- Job: passes a coil spring's push to a robot's sliding wheel drive, and meets rubber stops at both ends of travel.
- Datum: the axis of a fixed upright post, 9.5 mm in diameter, and the base plate's top.
- Wheel carrier: a flat vertical face 14.06 mm from the post's axis. It has two 3.4 mm clearance holes, 19 mm apart on a level line and centred on the post, 22.8 mm above the plate.
- Spring: 24 mm outside, round the post. Its top end is held at 82.5 mm, and it should be 53 to 57 mm long as fitted.
- Rubber stops: 18 mm outside, on the post. The lower one is 3 mm high, and the drive must drop 15 mm before meeting it.
- Load: 37 N from the spring; 220 N if the robot's whole weight lands on one wheel.
- Dry indoor use.
- 80 a year.

A plain block does this job, so I saw it from 28.575 x 9.525 mm aluminium flat bar, 28 mm long. The bar's thickness leaves the spring 55 mm long and puts the underside 18 mm above the plate, which gives the 15 mm drop. The bar's width and the sawn length both leave about 2 mm round the 24 mm spring.

The post passes through an 11 mm hole with 0.7 mm of clearance a side, so the rail guides the drive and the post does not. Enough face remains round the hole for the 18 mm stops.

Two blind M3 threads, 8 mm deep, enter the face against the carrier at mid-thickness. At 220 N the block tries to tilt: 220 × 14.06 / 4.76 = 650 N, or 325 N a screw, which M3 carries easily. All holes are straight drilling and tapping.

The model, in build123d:

```python
"""Spring seat. The origin lies on the post's axis at the block's underside, 18 mm above the base plate's top; the wheel carrier is on the +Y side."""

from build123d import *

PITCH_OF = {2: 0.4, 3: 0.5, 4: 0.7, 5: 0.8, 8: 1.25, 12: 1, 22: 1.5}
DOWN = (0, 0, -1)
RIGHT = (0, -1, 0)
CARRIER_Y = 152
CARRIER_T = 7.94
SPRING_Y = 130
SEAT_W = 28.575
SEAT_T = 9.525
SEAT_LONG = 28
SEAT_SCREWS = 19


def tapped(m, point, along, depth, blind=False):
    return {"at": point, "along": along, "d": m, "depth": depth, "kind": "tap", "blind": blind}


def drilled(d, point, along, depth):
    return {"at": point, "along": along, "d": d, "depth": depth, "kind": "drill", "blind": False}


def cut_holes(holes):
    """Cuts the holes in the piece that is being built; under a blind thread or reamed hole the drill's own hole runs on."""
    tools = []
    for h in holes:
        place, lead = Plane(h["at"], z_dir=h["along"]), 0.5 if h["blind"] else 1
        tools.append(Solid.make_cylinder(h["d"] / 2, h["depth"] + lead, place.offset(-lead)))
        if h["blind"]:
            core, deep = (h["d"] - PITCH_OF[h["d"]], h["depth"] + 3 * PITCH_OF[h["d"]]) if h["kind"] == "tap" else (h["d"] - 0.3, h["depth"] + 0.5)
            tools += [Solid.make_cylinder(core / 2, deep, place), Solid.make_cone(core / 2, 0, 0.3 * core, place.offset(deep))]
    add(tools, mode=Mode.SUBTRACT)


def block(x, y, z, mode=Mode.ADD):
    """Adds or cuts a block between pairs of x, y and z."""
    add(Solid.make_box(abs(x[1] - x[0]), abs(y[1] - y[0]), abs(z[1] - z[0]), Plane((min(x), min(y), min(z)))), mode=mode)


SEAT_FACE = CARRIER_Y - CARRIER_T - SPRING_Y
SEAT_HOLES = [drilled(11, (0, 0, SEAT_T), DOWN, SEAT_T), *(tapped(3, (k * SEAT_SCREWS / 2, SEAT_FACE, SEAT_T / 2), RIGHT, 8, True) for k in (-1, 1))]

with BuildPart() as part:
    block((-SEAT_W / 2, SEAT_W / 2), (SEAT_FACE - SEAT_LONG, SEAT_FACE), (0, SEAT_T))
    cut_holes(SEAT_HOLES)

result = part.part
```
